In a micro servo this gear does two jobs: it passes torque on, and it carries the 30 N push of a thumb fitting the horn. It spins freely on a 1.1 mm brass shaft. Heights are from the gear floor.

- Driven by a nylon pinion: 9 teeth, module 0.2, shift +0.35, 4.2 mm away, from 0.80 to 2.41. Ratio 33 : 9.
- Drives a glass-filled nylon wheel: 19 teeth, module 0.3, shift -0.3, 4.2 mm away, from 2.55 to 3.95. Ratio 19 : 9.
- Rests on a fixed pad at 1.01, a part ring of radius 1.1 to 1.8.
- The output gear's flat underside, at 4.20, pushes down on it.
- Another wheel passes below, top at 0.80.
- The case is 7.1 mm wide inside, centred on the shaft.

Teeth are at 25 degrees. Stall torque here is 14 mN m, with 9 N on the driven wheel's teeth. Lubrication is grease. We need 500,000 a year.

Both mating gears are nylon, so this one is acetal, which runs well against nylon and brass. It is injection moulded in one piece.

The push comes in at the top and leaves through the pad. The pinion therefore ends in a plain hub, 2.18 mm across and 0.1 mm high, which gives the output gear a smooth face. Its area is about 2.5 mm², so 30 N makes 12 MPa.

The 33-tooth wheel measures 6.88 mm over its tips, which leaves about 0.1 mm to each case wall. It is 1.25 mm thick and sits 0.25 mm above the wheel below. The nine-tooth pinion, module 0.3, has 0.54 mm of material between roots and bore.

With an overall height of 3.11 mm, the gear has 0.04 mm of drawn play at each end. A 1.13 mm bore gives 0.03 mm on the shaft. The gate hides in a 0.5 mm deep well, just outside the pad's ring.

The model, in CadQuery:

```python
"""Third gear from the motor. Z = 0 is its wheel's underside, 1.05 above the gear floor; FLOOR_Z and the levels count from the case's seam, 1.15 above that floor."""

import math
import cadquery as cq

PILOT_PLAY = 0.02  # on the radius, from the pinion's roots in to the hub
CLEAR = 0.1  # between faces that must not bear on each other
FINE_LEAD_IN = 0.05
FLOOR_Z = -1.15
WORKING_DEPTH, TIP_CLEARANCE, ROOT_ROUND, BACKLASH = 1.9, 0.15, 0.45, 0.05  # in modules


class GearPair:
    def __init__(self, module, pinion, wheel, shift, addendum, backlash=BACKLASH, tip_clearance=TIP_CLEARANCE):
        self.module = module
        self.pinion = pinion
        self.wheel = wheel
        self.shift = shift
        self.addendum = addendum
        self.backlash = backlash
        self.tip_clearance = tip_clearance


MESH_1 = GearPair(0.2, 8, 27, 0.3, 0.9, backlash=0.2, tip_clearance=0.25)
MESH_2 = GearPair(0.2, 9, 32, 0.35, 0.85)
MESH_3 = GearPair(0.2, 9, 33, 0.35, 0.85)
MESH_4 = GearPair(0.3, 9, 19, 0.3, 0.95)
MESH_5 = GearPair(0.35, 7, 17, 0.25, 0.95)
PRESSURE_ANGLE = 25
SECOND_FACE = 0.65
FAST_FACE = 1.25
SLOW_FACE = 1.4
BORE_PLAY = 0.03
WHEEL_GAP, FLOOR_GAP, END_PLAY, HUB_H = 0.25, 0.15, 0.04, 0.1
LEVEL_1 = FLOOR_Z + FLOOR_GAP  # undersides of the four levels of wheels
LEVEL_2 = LEVEL_1 + SECOND_FACE + WHEEL_GAP
LEVEL_3 = LEVEL_2 + FAST_FACE + WHEEL_GAP
LEVEL_4 = LEVEL_3 + SLOW_FACE + WHEEL_GAP
GATE_WELL_D, GATE_WELL_DEPTH, SHALLOW_WELL_DEPTH = 0.9, 0.5, 0.2
COLLAR_D, FLOOR_COLLAR_D = 1.8, 1.4
THRUST_PAD_R = 1.1
THRUST_PAD_W = 0.7


def centres(mesh):
    return mesh.module * (mesh.pinion + mesh.wheel) / 2


def wheel_tip_r(mesh):
    return mesh.module * (mesh.wheel / 2 - mesh.shift + WORKING_DEPTH - mesh.addendum)


def pinion_root_r(mesh):
    return centres(mesh) - wheel_tip_r(mesh) - mesh.module * mesh.tip_clearance


def gate_well(mesh):
    """X and depth of the gate's well in the flat face of that mesh's wheel; it lies just outside the thrust face."""
    thrust_r = {
        MESH_1: COLLAR_D / 2,
        MESH_2: FLOOR_COLLAR_D / 2,
        MESH_3: THRUST_PAD_R + THRUST_PAD_W,
        MESH_4: pinion_root_r(MESH_3),
        MESH_5: pinion_root_r(MESH_4),
    }[mesh]
    return -(thrust_r + CLEAR + GATE_WELL_D / 2), SHALLOW_WELL_DEPTH if mesh == MESH_2 else GATE_WELL_DEPTH


POT_SHAFT_D = 1.1


def polar(r, angle):
    return r * math.cos(angle), r * math.sin(angle)


def gear_outline(mesh, teeth, shift, addendum, thinning, phase):
    """Involute teeth with round roots; the first stands phase pitches from +X."""
    module, alpha, pitch = mesh.module, math.radians(PRESSURE_ANGLE), math.tau / teeth
    r_pitch = module * teeth / 2
    r_base, r_tip = r_pitch * math.cos(alpha), r_pitch + module * (shift + addendum)
    r_root = r_tip - module * (WORKING_DEPTH + mesh.tip_clearance)
    half_at_base = (math.pi / 2 + 2 * shift * math.tan(alpha) - thinning) / teeth + math.tan(alpha) - alpha
    r_foot = r_root + ROOT_ROUND * module
    first, last = (math.sqrt(max(r / r_base, 1) ** 2 - 1) for r in (r_foot, r_tip))
    rolls = [first + (last - first) * k / 4 for k in range(5)]
    flank = [(r_base * math.hypot(1, roll), half_at_base - roll + math.atan(roll)) for roll in rolls]
    if r_foot < r_base:
        flank[0] = (r_foot, half_at_base)
    outline = cq.Workplane("XY").moveTo(*polar(r_foot, phase * pitch - flank[0][1]))
    for k in range(teeth):
        middle = (k + phase) * pitch
        rising = [polar(r, middle - half) for r, half in flank]
        falling = [polar(r, middle + half) for r, half in reversed(flank)]
        outline = (
            outline.spline(rising[1:], includeCurrent=True)
            .threePointArc(polar(r_tip, middle), falling[0])
            .spline(falling[1:], includeCurrent=True)
            .threePointArc(polar(r_root, middle + pitch / 2), polar(r_foot, middle + pitch - flank[0][1]))
        )
    return outline.close()


def pinion_outline(mesh):
    """A tooth points along +X."""
    return gear_outline(mesh, mesh.pinion, mesh.shift, mesh.addendum, BACKLASH / 2, 0)


def wheel_outline(mesh):
    """A gap points along +X."""
    return gear_outline(mesh, mesh.wheel, -mesh.shift, WORKING_DEPTH - mesh.addendum, mesh.backlash - BACKLASH / 2, 0.5)


driven = MESH_3
driving = MESH_4
face = FAST_FACE
height = LEVEL_4 - END_PLAY - LEVEL_2
shaft_d = POT_SHAFT_D
hub = HUB_H
bore_r = (shaft_d + BORE_PLAY) / 2
well_x, well_depth = gate_well(driven)

wheel = wheel_outline(driven).extrude(face)
pinion = pinion_outline(driving).extrude(height - face - hub).translate((0, 0, face))
pilot = cq.Workplane("XY", origin=(0, 0, height - hub)).circle(pinion_root_r(driving) - PILOT_PLAY).extrude(hub)
bore = cq.Workplane("XY").circle(bore_r).extrude(height)
well = cq.Workplane("XY", origin=(well_x, 0, 0)).circle(GATE_WELL_D / 2).extrude(well_depth)

result = (
    wheel.union(pinion)
    .union(pilot)
    .cut(bore)
    .edges("%CIRCLE")
    .filter(lambda e: abs(e.radius() - bore_r) < 1e-3)
    .chamfer(FINE_LEAD_IN)
    .cut(well)
)
```
